A wafer exposure machine needs a part that holds a 300 × 0.775 mm wafer flat on a moving stage, in thin hydrogen at 22 °C. It is glued to the flat top of a water-cooled ceramic block, our datum, and must pass the exposure's heat down into it; the wafer's back lies 12 mm above that face. Three lifting pins, 4 mm across on a 70 mm circle, rise 13 mm from a well 100 mm wide in the block, and two leads at 3 kV come up in the same well, 46 mm from the axis. An image sensor 30 mm across stands 174 mm from the axis and reaches the wafer's top face. In a crash the wafer pushes sideways with 16 N. We need 40 a year.

Suction fails in thin hydrogen, so electric charge holds the wafer. The part must insulate 3 kV and still conduct heat, which rules out metal. Aluminium nitride does both, and its electrodes can be buried in it. It is pressed and fired with stock on both faces, then lapped, because flatness can't come from firing alone.

The shape stays a plain disc, 12 mm thick as the block and the wafer's plane dictate. At 306 mm across, it supports the wafer to its edge with 3 mm to spare all round. The image sensor's near side lies 174 − 15 = 159 mm from the axis, so about 6 mm stay free.

Three 5 mm holes go right through on the 70 mm circle and leave 0.5 mm round each pin. The clamping force needed is small: with friction of 0.2, 16 N asks for 80 N, or about 1.1 kPa over the wafer.

As drawn, the disc can't clamp at all: its electrodes are buried, and the two leads find nothing to join. Before it is made, it needs two metallised pads 3 mm across on its underside, 46 mm from the axis and 8 mm apart, each with a filled via to its own electrode. They end 50 − 46 − 1.5 = 2.5 mm from the well's wall, so the soldered joints must be covered with vacuum epoxy.

The part in build123d (millimetres):

```python
"""Wafer chuck. Takes a 300 mm wafer; its electrodes are buried."""

from math import cos, radians, sin
from build123d import *

CUT = Mode.SUBTRACT
CHUCK = (306, 12)
PIN_CIRCLE = 70
PIN_D = 4


def circle(d, count, start=None):
    start = 180 / count if start is None else start
    return [(d / 2 * cos(radians(start + 360 * k / count)), d / 2 * sin(radians(start + 360 * k / count))) for k in range(count)]


def boss(d, z0, z1, at=((0, 0),), on=Location(), mode=Mode.ADD):
    """Circles at points of a plane, extruded from z0 to z1."""
    with Locations(*[on * Pos(u, v, (z0 + z1) / 2) for u, v in at]):
        Cylinder(d / 2, abs(z1 - z0), mode=mode)


def bore(*sizes, **where):
    boss(*sizes, **where, mode=CUT)


with BuildPart() as part:
    boss(CHUCK[0], 0, CHUCK[1])
    bore(PIN_D + 1, 0, CHUCK[1], at=circle(PIN_CIRCLE, 3, 0))

result = part.part
```
